A loom of air hoses and leads, 30 mm thick, runs along the front of a beam and then loops freely to a gripping head that slides 300 mm. We need a bracket that guides the loom 300 mm before its last clamp. The beam's front face is flat and 101.6 high over 9.5 mm corner radii. The loom's axis runs parallel to it, 30 mm in front of the face and 50 mm below the beam's top edge. The edge of the bracket must not chafe the hoses: a bought grommet is available, bore 30, for a 36 mm hole in 6 mm plate, with a 45 mm collar. Loads are slight, but the loom flexes at every cycle. Twelve a year.

The grommet fixes the plate: 6.35 mm S235 with a 36 mm hole. The lug stands square to the beam, so the loom passes straight through it.

The hole's centre is 30 mm from the welded edge. That leaves 7.5 mm between the grommet's collar and the beam, enough to press it in. The lug is 60 mm deep there, so 12 mm of steel remains outside the hole. It reaches from 90 mm below the beam's top edge to 60 above it, and the upper half narrows to 20 mm. The 80 mm that lie against the flat of the beam take the weld.

Laser cutting gives outline and hole in one pass, and nothing needs bending. Paint follows with the frame, and the grommet goes in after that.

CAD program (CadQuery, mm):

```python
"""Hose lug. x runs out from the beam's face, y upward from a line 15 mm below the beam's top edge."""

import cadquery as cq

T6 = 6.35

HOSE_LUG_HOLE = (30, -35)
HOSE_LUG_BORE = 36

result = (
    cq.Workplane("XY")
    .polyline([(0, -75), (60, -75), (60, 0), (20, 75), (0, 75)])
    .close()
    .moveTo(*HOSE_LUG_HOLE)
    .circle(HOSE_LUG_BORE / 2)
    .extrude(T6)
)
```
